Each wheel of a mobile robot is steered by a gear under a slewing bearing; 600 a year are needed. Heights are from the gear's underside, where the wheel's fork lies flat, located by two 6 mm dowels 50 mm either side of the centre. The bearing's inner ring starts at 21 mm, with a 55 mm bore and eight M5 threads on a 65 mm circle, the first 22.5° from the line of the dowels. Screws come up through fork and gear. A pinion of module 2 with 20 teeth runs 100 mm from the centre, its teeth from 1 to 16 mm. Steering torque peaks at 120 N m. A 7 mm cable goes down the middle and twists. With the wheel straight ahead, the pinion lies square to the line of the dowels. Two fixed 8 mm pins hang at a radius of 68 mm, 35.3° either side of the pinion, down to 20 mm, and must stop the gear just past ±135°.

A 100 mm centre distance and a 20-tooth pinion at module 2 leave 80 teeth. At 120 N m a tooth carries 120 / 0.08 = 1,500 N. With 13 mm of the 14 mm face in mesh, bending is about 1,500 / (13 × 2 × 0.43) = 134 N/mm², which C45 bears without hardening. The blank is turned, drilled and hobbed, then blackened.

An 80 mm boss rises to the bearing at 21 mm, and a 54.95 mm spigot enters its bore by 4 mm to centre the gear. Eight clearance holes let the screws clamp fork, gear and bearing together.

The middle is open at 32 mm and flares to 38 mm below, so the twisting cable meets no sharp edge. One hole at 68 mm radius, reamed to 7.98 mm, grips a stop pin tall enough to meet the fixed ones. It leaves 5.5 mm of steel under the teeth.

CAD program (CadQuery, mm):

```python
"""Ring gear."""

import math
import cadquery as cq

AXLE_Z = 255
SLEW_BORE, SLEW_WIDE, SLEW_SEAT = 55, 15, 3
SLEW_INNER_PCD, SLEW_N, SLEW_TURN = 65, 8, 22.5
MODULE = 2
RING_TEETH = 80
BACKLASH = 0.1
GEAR_Z = (222, 236)
FORK_PIN = (6, 20)
FORK_PINS = [(-50, 0), (50, 0)]
STOP_R = 68
STOP_PIN = (8, 28)
STOP_SEAT = STOP_PIN[0] - 0.02  # a stock undersize dowel reamer: the press fit alone holds these upright pins
FIT = 0.05
CLEAR = {3: 3.4, 4: 4.5, 5: 5.5, 6: 6.6, 8: 9, 10: 11, 12: 13.5}


def teeth(count, height):
    """Involute teeth of 20 degrees; the first is centred on +x."""
    pitch = MODULE * count / 2
    base, tip, root = pitch * math.cos(math.radians(20)), pitch + MODULE, pitch - 1.25 * MODULE

    def involute(r):
        a = math.acos(min(base / r, 1))
        return math.tan(a) - a

    def half(r):
        return (math.pi * MODULE / 2 - BACKLASH) / (2 * pitch) + involute(pitch) - involute(r)

    def spot(r, angle):
        return (r * math.cos(angle), r * math.sin(angle))

    mid = (root + tip) / 2
    wheel = cq.Workplane("XY").moveTo(*spot(root, -half(root)))
    for k in range(count):
        middle = 2 * math.pi * k / count
        if k > 0:
            wheel = wheel.lineTo(*spot(root, middle - half(root)))
        wheel = (
            wheel.threePointArc(spot(mid, middle - half(mid)), spot(tip, middle - half(tip)))
            .threePointArc(spot(tip, middle), spot(tip, middle + half(tip)))
            .threePointArc(spot(mid, middle + half(mid)), spot(root, middle + half(root)))
        )
    return wheel.close().extrude(height)


SLEW_Z = AXLE_Z + SLEW_SEAT - SLEW_WIDE
GEAR_STOP = (0, -STOP_R)

high, boss, pilot = GEAR_Z[1] - GEAR_Z[0], SLEW_Z - GEAR_Z[0], SLEW_BORE - FIT

hub = (
    cq.Workplane("XY", origin=(0, 0, high))
    .circle(80 / 2)
    .extrude(boss - high)
    .faces(">Z")
    .workplane()
    .circle(pilot / 2)
    .extrude(4)
    .faces(">Z")
    .edges()
    .chamfer(0.5)
)

# way for the wheel's lead
way = (
    cq.Workplane("XZ")
    .polyline([(0, 0), (19, 0), (16, 3), (16, boss + 3), (17, boss + 4), (0, boss + 4)])
    .close()
    .revolve(360, (0, 0), (0, 1))
)

result = (
    teeth(RING_TEETH, high)
    .union(hub)
    .cut(way)
    .pushPoints(FORK_PINS)
    .circle(FORK_PIN[0] / 2)
    .extrude(high, combine="cut")
    .polarArray(SLEW_INNER_PCD / 2, SLEW_TURN, 360, SLEW_N)
    .circle(CLEAR[5] / 2)
    .extrude(boss, combine="cut")
    .pushPoints([GEAR_STOP])
    .circle(STOP_SEAT / 2)
    .extrude(high, combine="cut")
)
```
